Please design the housing that carries one wheel of a service robot and its gearmotor. Distances run inward along the axle from the wheel's middle; heights are from the axle.

- Two 15 × 35 × 11 bearings with a 6 mm axle collar between them, the outer one flush at 40. A flat cap closes that end.
- The gearmotor's face is at 106: 32 mm pilot, four M5 threads on a 45 mm circle, on the vertical and horizontal centrelines. Its screws come from the wheel's side.
- A 24 mm coupling turns between 69 and 103.
- Two steel bars, 60 mm apart, clamp the housing fore and aft. Each has M6 clearance holes at heights ±19, at 52 and 94.
- On the front axle a 22 mm spring stands at 90, its foot 28 high. A rubber stop hangs 35 high at 57 and must be met after 5 mm of rise.

The wheel carries 270 N, up to 16 mm either side of its middle, and pushes along the axle with up to 130 N at floor level, 76 mm down. Indoor use, 48 a year.

The bars and the stop settle the outside: 60 mm square, with the top 30 mm above the axle, and 66 mm long from cap to motor. Square 6061-T6 bar gives that section as sawn, and milling does the rest.

Bearing seat and motor pilot must share one axis, so both are bored in one set-up. The 35 mm seat is 28.2 mm deep: bearings and collar take 28, and 0.2 is end play. Behind it the 32 mm pilot bore runs through and clears the coupling.

The bearings' middles are 17 mm apart. Wheel load puts up to 270 × 78.5 / 17 = 1,250 N on the outer one, and the side push adds 130 × 76 / 17 = 580 N. A 6202 stands about 3.7 kN at rest.

The long motor screws pass through 5.5 mm holes, 2.2 mm outside the bearing seat. Eight M6 threads, 14 mm deep, take the bars. A pocket 23 mm wide and 2 mm deep locates the spring; every block has it, so one part fits all corners.

The part in build123d (millimetres):

```python
"""Bearing block. The origin is the wheel's middle; z runs outward along the axle, so distances inward are negative, and x points down."""

import math
from build123d import *

PLATE = 3
BAR = 4
CLEAR = {2.2: 2.5, 2.9: 3.4, 3: 3.4, 3.5: 4.2, 4: 4.5, 5: 5.5, 6: 6.6, 8: 8.5}  # clearance hole of each screw
TRACK = 524
BLOCK, BLOCK_OUT, BLOCK_IN = 60, -40, -106
BEARING_D = 35
BEARING_W = 11
COLLAR_L = 6
END_PLAY = 0.2
COLLAR_OUT = BLOCK_OUT - BEARING_W
COLLAR_IN = COLLAR_OUT - COLLAR_L
SEAT_FLOOR = COLLAR_IN - BEARING_W - END_PLAY
MOTOR_PILOT = 32
MOTOR_PCD = 45
BLOCK_TAP_Z, BLOCK_TAP_SPAN, BLOCK_TAP = (-52, -94), 38, 14
ROCKER_SPRING_Y = 172
SPRING_POCKET = 2
CUP_BORE = 23
X, Y, Z = Vector(1, 0, 0), Vector(0, 1, 0), Vector(0, 0, 1)
SIDES = (-1, 1)
CUT = Mode.SUBTRACT


def sin(degrees):
    return math.sin(math.radians(degrees))


def cos(degrees):
    return math.cos(math.radians(degrees))


def at(point, out=Z, across=None):
    """A place whose z axis points along out: for a screw, the seat of its head."""
    return Location(Plane(point, x_dir=across, z_dir=out))


def ring(radius, count, z=0, start=0):
    return [Pos(radius * cos(start + k * 360 / count), radius * sin(start + k * 360 / count), z) for k in range(count)]


def within(frames, places):
    """Each of the places, once in each of the frames."""
    return [frame * place for frame in frames for place in places]


HOME = Location()
MOTOR_SCREW_SEATS = ring(MOTOR_PCD / 2, 4, BLOCK_OUT + PLATE)
BLOCK_SCREW_SEATS = [at((i * BLOCK_TAP_SPAN / 2, j * (BLOCK / 2 + BAR), z), j * Y) for j in SIDES for i in SIDES for z in BLOCK_TAP_Z]
SPRING_SEAT = at((-BLOCK / 2, 0, ROCKER_SPRING_Y - TRACK / 2), -X)


def block(x0, x1, y0, y1, z0, z1, mode=Mode.ADD):
    with Locations(((x0 + x1) / 2, (y0 + y1) / 2, (z0 + z1) / 2)):
        Box(abs(x1 - x0), abs(y1 - y0), abs(z1 - z0), mode=mode)


def rod(d, z0, z1, places=(HOME,), mode=Mode.ADD):
    """A cylinder from z0 to z1 along the z axis of each place."""
    with Locations(*within(places, [Pos(0, 0, (z0 + z1) / 2)])):
        Cylinder(d / 2, abs(z1 - z0), mode=mode)


def holes(places, d, depth=8):
    """A hole under each place."""
    rod(d, -depth, 1, places, CUT)


def spun(*profile, mode=Mode.ADD):
    """Revolves a profile of (diameter, z) about the z axis."""
    with BuildSketch(Plane.XZ) as section:
        Polygon(*((d / 2, z) for d, z in profile), align=None)
    revolve(section.sketch, Axis.Z, mode=mode)


with BuildPart() as housing:
    block(-BLOCK / 2, BLOCK / 2, -BLOCK / 2, BLOCK / 2, BLOCK_IN, BLOCK_OUT)
    spun((0, BLOCK_IN), (MOTOR_PILOT + 1, BLOCK_IN), (MOTOR_PILOT, BLOCK_IN + 0.5), (MOTOR_PILOT, SEAT_FLOOR), (BEARING_D, SEAT_FLOOR), (BEARING_D, BLOCK_OUT - 0.5), (BEARING_D + 1, BLOCK_OUT), (0, BLOCK_OUT), mode=CUT)
    holes(MOTOR_SCREW_SEATS, CLEAR[5], -BLOCK_IN)
    holes(BLOCK_SCREW_SEATS, 6, BAR + BLOCK_TAP)
    holes([SPRING_SEAT], CUP_BORE, SPRING_POCKET)

result = housing.part
```
